Inside a small petrol engine's silencer, exhaust pulses should not run straight from inlet to outlet. A partition has to break them up.

- The silencer is a welded steel box, 116 x 56 inside, with inner corners of radius 2.
- Two inlets of 22 mm bore enter 105 above the box's floor. One outlet of the same bore leaves 26 above the floor. The partition lies across the box between them.
- It is put in from the box's open end before that is closed.
- Its openings together must not be smaller than the two inlets, 760 mm².
- Red-hot gas, strong pulsing, and condensate after each stop.
- Nobody can reach it later, so it must not come loose.
- 60 silencers a year, with one each.

A flat perforated plate welded across the box splits it into two chambers and can't rattle loose. It is 2 mm S235, laser-cut, which expands with a steel box and welds to it. It has no coating, because none would last in the gas. Scaling and rust will decide its life.

- It measures 115 x 55 with corners of radius 2, which leaves 0.5 on each side for the weld to close. A welded box 56 wide inside can well come out 0.3 narrower, and a plate with only 0.1 on each side would then jam on its way down.
- Eighteen holes of 8 open 905 mm², 19 % more than the two inlets, so the plate is not the narrowest place. Many small holes break a pulse up better than one large one.
- At a pitch of 15 the holes leave 7 mm of metal between them and at least 8 at the edges, where the heat of welding goes.

The part in build123d (millimetres):

```python
"""Silencer baffle. Parts the can between its two inlets and the tail pipe.

z = 0 is the plate's underside, which lies 65 above the can's floor; x and y count from the can's middle.
"""

from build123d import *

BAFFLE_PLAY = 0.5  # on each side, so that the plate slides down a can that is 0.3 narrow; the weld closes it
CAN_X = (92, 212)
CAN_Y = (-280, -220)
CAN_WALL = 2
BAFFLE_HOLE_D = 8
CAN_CORNER = 4

with BuildPart() as plate:
    with BuildSketch():
        RectangleRounded(*[b - a - 2 * (CAN_WALL + BAFFLE_PLAY) for a, b in (CAN_X, CAN_Y)], CAN_CORNER - CAN_WALL)
        with GridLocations(15, 15, 6, 3):
            Circle(BAFFLE_HOLE_D / 2, mode=Mode.SUBTRACT)
    extrude(amount=CAN_WALL)

result = plate.part
```
